Please design the shaft for a stepper motor, 50,000 a year. Positions run rearward from the mounting face.

- Coupling: 8 mm h6, from −21 mm to the face, with a flat 15 mm long and 0.5 mm deep from the tip.
- Two ball bearings, 10 mm bore, 8 mm wide, starting at 3.6 and 77.2 mm. Their distance must not depend on the rotor parts.
- Six steel rotor cores, bore 12.5 mm JS5, and three ring magnets, bore 12.7 mm, between 13 and 73 mm. The magnets are magnetised along the axis; the shaft must not bridge them.
- Encoder board at 90 to 91.6 mm with a 12 mm hole.
- Code wheel: bore 6 mm, front face at 93.1 mm exactly, since this sets the reading gap; M3 set screw at 97.1 mm.
- Cover wall at 102 mm.

Loads: 2.6 N·m, with 75 N sideways at −20 mm and 15 N along the axis.

The magnets rule out ordinary shaft steel, which would carry their flux straight from pole to pole. Stainless steel 303 is practically non-magnetic and turns well. Both ends are turned from bar, the flats milled and the diameters ground.

The middle is 12.518 mm, which grips the cores by 0.010 to 0.026 mm. It ends in two shoulders, 12.2 mm across, at 11.6 and 77.2 mm. The bearings stop there, so their spacing is ground into the shaft whatever the cores add up to. Short cones lead the cores on.

Bearing seats are 10.005 mm for a light press fit. Behind the rear one the shaft narrows to an 8 mm neck, whose end at 93.1 mm is the code wheel's stop. The 5.99 mm stub has its own flat for the set screw and ends 1.5 mm short of the cover. Grooves 0.2 mm deep at the three shoulders let the grinding wheel run out.

The output flat's inner end, taken as a 7.5 mm round, sees about 60 MPa in bending and torsion combined.

The model, in FreeCAD:

```python
"""Shaft."""

import FreeCAD as App
import Part
from FreeCAD import Vector

FRONT_L = 10.5
STACK_L = 65
REAR_L = 12
REAR_AT = FRONT_L + STACK_L
COVER_AT = REAR_AT + REAR_L
BEARING_W = 8
FRONT_POCKET_DEPTH, REAR_POCKET_DEPTH = 8.5, 9.7
WAVE_H = 1.6
POST_H = 2.5
CORE_BORE = 12.5
FRONT_BEARING_AT = FRONT_L - FRONT_POCKET_DEPTH + WAVE_H
REAR_BEARING_AT = REAR_AT + REAR_POCKET_DEPTH - BEARING_W
SHAFT_D, SHAFT_OUT, TIP_CHAMFER = 8, 21, 0.5
FLAT_L = 15
FLAT_DEPTH = 0.5
SEAT_D, SEAT_FROM, SEAT_TO = 10.005, 3, 85.5  # k5 in the bearings
CORE_SEAT_D, CORE_LEAD, SHOULDER_D = CORE_BORE + 0.018, 1, 12.2  # its two shoulders set the bearings' span
NECK_D, NECK_FROM = 8, 88  # ends in the code wheel's shoulder
STUB_D, STUB_TO, STUB_FLAT_L = 5.99, 100.5, 5.5
RUN_OUT_W, RUN_OUT_DEPTH = 1.1, 0.2  # for the grinding wheel at each shoulder
BOARD_T = 1.6
BOARD_AT = COVER_AT + POST_H
HEAD_SIZE = (3.4, 4, 1)
HEAD_GAP = 1
DISC_T = 0.5
DISC_AT = BOARD_AT + BOARD_T + HEAD_SIZE[2] + HEAD_GAP
HUB_NOSE_L = 1
STUB_FROM = DISC_AT + DISC_T - HUB_NOSE_L


def shaft_lengths():
    """(radius, z) of output end, core seat, rear end and stub; a shoulder parts each from the next, and cones lead the fits on."""
    nose, seat, shoulder, core, neck, stub = (d / 2 for d in (SHAFT_D, SEAT_D, SHOULDER_D, CORE_SEAT_D, NECK_D, STUB_D))
    front, rear = FRONT_BEARING_AT + BEARING_W, REAR_BEARING_AT
    return [[(nose - TIP_CHAMFER, -SHAFT_OUT), (nose, TIP_CHAMFER - SHAFT_OUT), (nose, 0), (seat, SEAT_FROM), (seat, front)],
            [(shoulder, front), (core, front + CORE_LEAD), (core, rear - CORE_LEAD), (shoulder, rear)],
            [(seat, rear), (seat, SEAT_TO), (neck, NECK_FROM), (neck, STUB_FROM)],
            [(stub, STUB_FROM), (stub, STUB_TO - TIP_CHAMFER), (stub - TIP_CHAMFER, STUB_TO)]]


def run_out(root, side):
    """(radius, z) of the groove at a shoulder's root, from the shoulder outwards; side is its direction along z."""
    r, z = root
    end = z + side * RUN_OUT_W
    return [(r - RUN_OUT_DEPTH, z), (r - RUN_OUT_DEPTH, end), (r, end)]


output, core_seat, rear, stub = shaft_lengths()
output = output[:-1] + run_out(output[-1], -1)[::-1]
rear = run_out(rear[0], 1) + rear[1:]
stub = run_out(stub[0], 1) + stub[1:]

outline = [(0, -SHAFT_OUT)] + output + core_seat + rear + stub + [(0, STUB_TO), (0, -SHAFT_OUT)]
profile = Part.Face(Part.makePolygon([Vector(r, 0, z) for r, z in outline]))
shaft = profile.revolve(Vector(0, 0, 0), Vector(0, 0, 1), 360)

output_flat = Part.makeBox(SHAFT_D, SHAFT_D, FLAT_L,
                           Vector(-SHAFT_D / 2, SHAFT_D / 2 - FLAT_DEPTH, -SHAFT_OUT))
stub_flat = Part.makeBox(STUB_D, STUB_D, STUB_FLAT_L,
                         Vector(-STUB_D / 2, STUB_D / 2 - FLAT_DEPTH, STUB_TO - STUB_FLAT_L))
shaft = shaft.cut(output_flat).cut(stub_flat)

result = shaft
Part.show(result)
```
